Inside the tilting holder of a fuse disconnector, a blown-fuse indicator for 690 V needs a frame that carries its parts and goes in from the front for good. Forward of / above the holder's pivot, the bay is 12.6 mm wide, from height -6.5 to 3.2, and open at 27.7; behind -4.8 it narrows to a passage 7.9 wide with its floor at -4.1. Square 2 mm holes in its sides at 21.2/0 are reached along grooves 13.4 apart. The bay's roof, whose top is at 4.4, has a slot 4.8 wide from 13 to the open end, through which the upper leaf rises; the frame must close the slot's end too. The frame holds a lamp, 4 x 10, at 8.6/-2.7; a resistor, 3.3 x 9, at -6.5; and two spring leaves 4.2 wide with 1.8 mm holes, one lying on top at 0.5/1.7, the other beneath at -14.5/0.4. The upper leaf dips some 3 mm between 13 and 20, and must keep 10 mm of surface path from a steel pin, 3 mm thick, at 23.5/-4.8. The leaves press with under 1 N. We need 100,000 a year.

The steel pin runs close in front of the moving leaf and a little below it, so the leaf gets a trough of its own: 5.2 wide inside, with walls 1.2 thick and a floor of 1.1. Walls, floor and side flanges force any surface path round them, an estimated 10.6 mm to the pin.

I mould it in flame-retardant PA6-GF30. Two pegs, 1.6 across, are staked over the leaves into heads of 2.6, which needs no screws near live metal. Lamp and resistor lie in open saddles and go in from below. The resistor's saddle stands on the passage floor and so carries the long tongue that holds the rear leaf.

Two side arms, 0.9 thick and about 7.6 long, bend some 0.4 in the grooves and spring into the square holes: 1.5 x 0.9 x 0.4 / 7.6² = 0.9 % strain. An end plate, 12.4 wide, closes the bay.

The model, in FreeCAD:

```python
"""Indicator insert. The upper leaf bends in a trough, whose floor, walls and flanges part it from the tie pin; lamp and resistor lie in saddles."""

import math

import FreeCAD as App
import Part
from FreeCAD import Vector

DRAFT = 0.6
BOX_U = (-6.2, 27.7)
BOX_TOP = 4.4
BAY_X = 6.3
BAY_V = (-6.5, 3.2)
SLOT_X = 2.4
GATE_D, GATE_DEEP, GATE_V = 1.4, 0.1, -3.2  # round gate mark on the end plate
PIN = (23.5, -4.8)
PIN_D = 3
CATCH_U, CATCH, GROOVE_X = 21.2, 2, 6.75
LEAF_T = 0.2
DECK_V, DECK_U, DECK_X, COVER_U, PLATE_T = (0.4, 1.7), (-6.2, 2.3), 3.8, 20.8, 1.3
TONGUE_U, WELL_X, TROUGH_U, TROUGH_V, FLANGE_V = -17, 2.6, 14, (-3.1, -2), (2, 2.95)
ARM_U, ARM_X, ARM_V, ARM_T = (13, 14.5), 5.9, 0.7, 0.9
PEG_U = (0.5, -14.5)
PEG_D = 1.6
STAKE_D = 2.6
STAKE_H = 0.6
PASSAGE_V = -4.1
LAMP = (4, 10)
LAMP_U = 8.6
LAMP_V = -2.7
RESISTOR = (3.3, 9)
LEAD_D = 0.5
LEAD_X = 0.6
RESISTOR_V = LAMP_V + LEAD_D


def pulled(a0, a1, b0, b1, start, end, taper=DRAFT):
    """A rectangle in x and y, extruded from start to end along z; it narrows by the draft."""
    way = 1 if end > start else -1
    height = abs(end - start)
    inset = height * math.tan(math.radians(taper))
    c0, c1 = sorted((-way * b0, -way * b1))
    # a wedge narrows along its own y, which is turned to z here
    wedge = Part.makeWedge(a0, 0, c0, c0 + inset, a0 + inset, a1, height, c1, c1 - inset, a1 - inset)
    wedge.Placement = App.Placement(Vector(0, 0, start), App.Rotation(Vector(1, 0, 0), 90 * way))
    return wedge


def oblong(x, v, length, width, start, end):
    """An upright slot about (x, v), extruded from start to end along y."""
    r = width / 2
    high, low = v + length / 2 - r, v - length / 2 + r
    wire = Part.Wire([
        Part.Arc(Vector(x - r, start, high), Vector(x, start, high + r), Vector(x + r, start, high)).toShape(),
        Part.makeLine(Vector(x + r, start, high), Vector(x + r, start, low)),
        Part.Arc(Vector(x + r, start, low), Vector(x, start, low - r), Vector(x - r, start, low)).toShape(),
        Part.makeLine(Vector(x - r, start, low), Vector(x - r, start, high)),
    ])
    return Part.Face(wire).extrude(Vector(0, end - start, 0))


staked = True

low, top = DECK_V
end, floor, side = BOX_U[1], BAY_V[0] + 0.15, BAY_X - 0.1
catch, inner, web, base = CATCH_U + CATCH / 2 - 0.05, ARM_X - ARM_T, (WELL_X + DECK_X) / 2, LAMP_U - LAMP[1] / 2
plate = (-side, side, end - PLATE_T, end)
arm = [(web, ARM_U[0]), (ARM_X, ARM_U[0]), (ARM_X, catch - 2.4), (GROOVE_X + 0.3, catch - 0.4), (GROOVE_X + 0.3, catch),
       (inner, catch), (inner, ARM_U[1]), (web, ARM_U[1])]

arm_face = Part.Face(Part.makePolygon([Vector(x, u, ARM_V) for x, u in arm + arm[:1]]))
half = pulled(WELL_X, DECK_X, base, end - 1, ARM_V, TROUGH_V[0]).multiFuse([
    pulled(WELL_X, DECK_X, ARM_U[0], end - 1, ARM_V, FLANGE_V[1], 0),
    pulled(WELL_X, side - 0.15, ARM_U[0], end - 1, *FLANGE_V, 0),
    arm_face.extrude(Vector(0, 0, -2 * ARM_V)),
]).removeSplitter()
part = half.fuse(half.mirror(Vector(0, 0, 0), Vector(1, 0, 0)))

# deck and tongue
deck = pulled(-DECK_X, DECK_X, DECK_U[0], end - 1, low, top, 0)
deck = deck.fuse(pulled(-WELL_X, WELL_X, TONGUE_U, 0, low, top, 0))
deck = deck.cut(pulled(-WELL_X, WELL_X, DECK_U[1], COVER_U, low, top, 0)).removeSplitter()

part = part.multiFuse([
    deck,
    pulled(-web, web, TROUGH_U, COVER_U + 0.5, ARM_V, TROUGH_V[0]),
    pulled(-web, web, COVER_U, PIN[0] - PIN_D / 2 - 0.05, ARM_V, floor),
]).removeSplitter()
trough = pulled(-WELL_X, WELL_X, TROUGH_U - 1, COVER_U, ARM_V, TROUGH_V[1])
part = part.cut(trough).removeSplitter()
part = part.multiFuse([
    pulled(*plate, ARM_V, BAY_V[1] - 0.1),
    pulled(*plate, ARM_V, floor),
    pulled(-SLOT_X + 0.1, SLOT_X - 0.1, end - PLATE_T, end, ARM_V, BOX_TOP),
]).removeSplitter()
part = part.cut(Part.makeCylinder(GATE_D / 2, GATE_DEEP, Vector(0, end - GATE_DEEP, GATE_V), Vector(0, 1, 0)))

# The resistor's saddle stands on the floor of the passage, and so carries the tongue.
details = []
for x, u, v, d, wide, foot in ((0, base + 1, LAMP_V, LAMP[0], web, TROUGH_V[0]),
                               (-LEAD_X, DECK_U[0], RESISTOR_V, RESISTOR[0], DECK_X, PASSAGE_V + 0.1)):
    saddle = pulled(-wide, wide, u, u + PLATE_T, ARM_V, foot)
    details.append(saddle.cut(oblong(x, v - d / 2, 2 * d + 0.05, d + 0.05, u - 1, u + 2)))
for u, v, way in ((PEG_U[0], top, 1), (PEG_U[1], low, -1)):  # pegs, staked over the leaves
    head, d = (STAKE_H, STAKE_D) if staked else (STAKE_H * (STAKE_D / PEG_D) ** 2, PEG_D)
    details.append(Part.makeCylinder(PEG_D / 2, LEAF_T, Vector(0, u, v), Vector(0, 0, way)))
    details.append(Part.makeCylinder(d / 2, head, Vector(0, u, v + way * LEAF_T), Vector(0, 0, way)))

result = part.multiFuse(details).removeSplitter()
Part.show(result)
```
